Each hip of a toy robot carries a round ornament on the front of the pelvis, one to the left and one to the right, so 100,000 robots a year take 200,000. Its seat is a flat round boss, 12.6 mm across, that leans 15° outward from straight ahead; from the seat's centre a 6.0 mm hole runs straight back, not square to the seat, grips from 0.9 mm to at most 3.8 mm deep and opens into the hollow pelvis. The ornament carries no load, but small fingers mustn't be able to pick it off.

Seat and hole don't stand square to each other, so the disc has to take up the 15°: its head leans and its peg points straight back. Turned by half a turn, the same piece leans the other way, so one moulding serves both hips.

It is moulded in coloured ABS and needs no paint. The head is 10.6 mm across, inside the 12.6 mm seat, and under 2 mm thick with a rounded rim, which gives a fingernail little to catch.

The 6.02 mm peg just fills its hole. Six crush ribs reach out to 6.2 mm and hold it even if both mouldings scatter. A hole of about 3.7 mm runs through head and peg and leaves the peg a wall of 1.2 mm, so it doesn't sink or grow out of round. Sixteen small notches decorate the face.

The model, in build123d:

```python
"""Pelvis disc."""

import math
from build123d import *

DRAFT = 0.7
LAND = 2.9  # the straight part of a seat, which grips and has no draft
PEG_FIT, CRUSH, CRUSH_RIB_R = 0.02, 0.2, 0.35  # interference of a peg, and of the crush ribs that hold it
PELVIS_DISC_TILT = 15.0
CUT, KEEP = Mode.SUBTRACT, Mode.INTERSECT


def spot(axis, a, b, h):
    return Vector(*{"x": (h, a, b), "y": (a, h, b), "z": (a, b, h)}[axis])


def rect(a0, a1, b0, b1, r=0):
    return [(a0, b0, r), (a1, b0, r), (a1, b1, r), (a0, b1, r)]


def polar(radius, degrees, centre=(0, 0)):
    return centre[0] + radius * math.cos(math.radians(degrees)), centre[1] + radius * math.sin(math.radians(degrees))


def inset(points, by):
    """The outline drawn in all round, with its corner radii."""
    flat = [Vector(*p[:2]) for p in points]
    hand = math.copysign(1, sum(p.cross(q).Z for p, q in zip(flat, flat[1:] + flat[:1])))
    out = []
    for k, p in enumerate(flat):
        u, v = (p - flat[k - 1]).normalized(), (flat[(k + 1) % len(flat)] - p).normalized()
        q = p + Vector(-u.Y - v.Y, u.X + v.X) * (hand * by / (1 + u.dot(v)))
        r = points[k][2] if len(points[k]) > 2 else 0
        out.append((q.X, q.Y, max(r - by * math.copysign(1, hand * u.cross(v).Z), 0.2) if r else 0))
    return out


def sketch(corners, radii):
    """A flat face through corners, each rounded by its radius as far as its two sides allow."""
    ends, edges = [], []
    for k, (p, r) in enumerate(zip(corners, radii)):
        a, b = corners[k - 1] - p, corners[(k + 1) % len(corners)] - p
        if not r:
            ends.append((p, p))
            continue
        half = math.radians(a.get_angle(b)) / 2
        run = min(r / math.tan(half), a.length * (0.48 if radii[k - 1] else 0.9), b.length * (0.48 if radii[(k + 1) % len(radii)] else 0.9))
        crest = p + (a.normalized() + b.normalized()).normalized() * (run * (1 - math.sin(half)) / math.cos(half))
        ends.append((p + a.normalized() * run, crest, p + b.normalized() * run))
    for here, following in zip(ends, ends[1:] + ends[:1]):
        if len(here) == 3:
            edges.append(Edge.make_three_point_arc(*here))
        edges.append(Edge.make_line(here[-1], following[0]))
    return Face(Wire(edges))


def outline(axis, points, h):
    return sketch([spot(axis, *p[:2], h) for p in points], [p[2] if len(p) > 2 else 0 for p in points])


def feature(solid, mode, place, within):
    solid = solid.moved(place) if place else solid
    solids = solid.intersect(within).solids() if within else solid.solids()
    if mode != Mode.PRIVATE:
        add(solids, mode=mode)
    return solids[0]


def pad(axis, points, h0, h1, draft=0.0, mode=Mode.ADD, place=None, within=None):
    """An outline extruded from h0 to h1; it narrows by the draft on its way."""
    first = outline(axis, points, h0)
    if draft:
        last = outline(axis, inset(points, abs(h1 - h0) * math.tan(math.radians(draft))), h1)
        return feature(Solid.make_loft([first.outer_wire(), last.outer_wire()], ruled=True), mode, place, within)
    return feature(Solid.extrude(first, spot(axis, 0, 0, h1 - h0)), mode, place, within)


def turn(axis, at, profile, mode=Mode.ADD, place=None, within=None, side=1):
    """A profile of (radius, h) revolved about the axis through at."""
    radial = spot(axis, *polar(1, 37), 0)
    face = sketch([spot(axis, *at, side * p[1]) + radial * p[0] for p in profile], [p[2] if len(p) > 2 else 0 for p in profile])
    return feature(Solid.revolve(face, 360, Axis(spot(axis, *at, 0), spot(axis, 0, 0, 1))), mode, place, within)


def post(axis, at, d, h0, h1, draft=0.0, **how):
    """A round post or hole, d across at h0; it widens by the draft toward h1."""
    return turn(axis, at, [(0, h0), (d / 2, h0), (d / 2 + abs(h1 - h0) * math.tan(math.radians(draft)), h1), (0, h1)], **how)


def half_space(axis, side, level=0.0):
    return pad(axis, rect(-500, 500, -500, 500), level, level + side * 500, mode=Mode.PRIVATE)


def crush_ribs(axis, at, circle, tip, root, side=1):
    """Six round ribs on a circle of this radius, with a lead-in at the tip."""
    r, lead = CRUSH_RIB_R, tip + math.copysign(0.7, root - tip)
    for angle in range(15, 360, 60):
        turn(axis, polar(circle, angle, at), [(0, tip), (r - 0.2, tip), (r, lead), (r, root), (0, root)], side=side)


with BuildPart() as part:
    tilt = Rot(0, 0, PELVIS_DISC_TILT)
    turn("y", (0, 0), [(0, -0.05), (5.3, -0.05), (5, -1.3, 0.5), (2.9, -1.9), (0, -1.9)], place=tilt)
    for k in range(16):  # the ticks round its face
        pad("x", [(0, 0), (-0.8, -0.8), (-0.8, 0.8)], -0.2, 3.2, mode=CUT, place=tilt * Rot(0, 22.5 * k, 0) * Pos(2.9, -1.95, 0) * Rot(0, 0, 27))
    turn("y", (0, 0), [(0, -1.5), (3.06, -1.5), (3 + PEG_FIT / 2, 0.9), (3 + PEG_FIT / 2, 0.9 + LAND), (2.7, 4.3), (0, 4.3)],
         within=half_space("y", 1, -0.6).moved(tilt))
    with BuildPart():
        crush_ribs("y", (0, 0), 3 + CRUSH / 2 - CRUSH_RIB_R, 0.9 + LAND, -1.5)
        add(half_space("y", 1, -0.5).moved(tilt), mode=KEEP)
    post("y", (0, 0), 3.8, -4, 4.3, -DRAFT, mode=CUT)

result = part.part
```
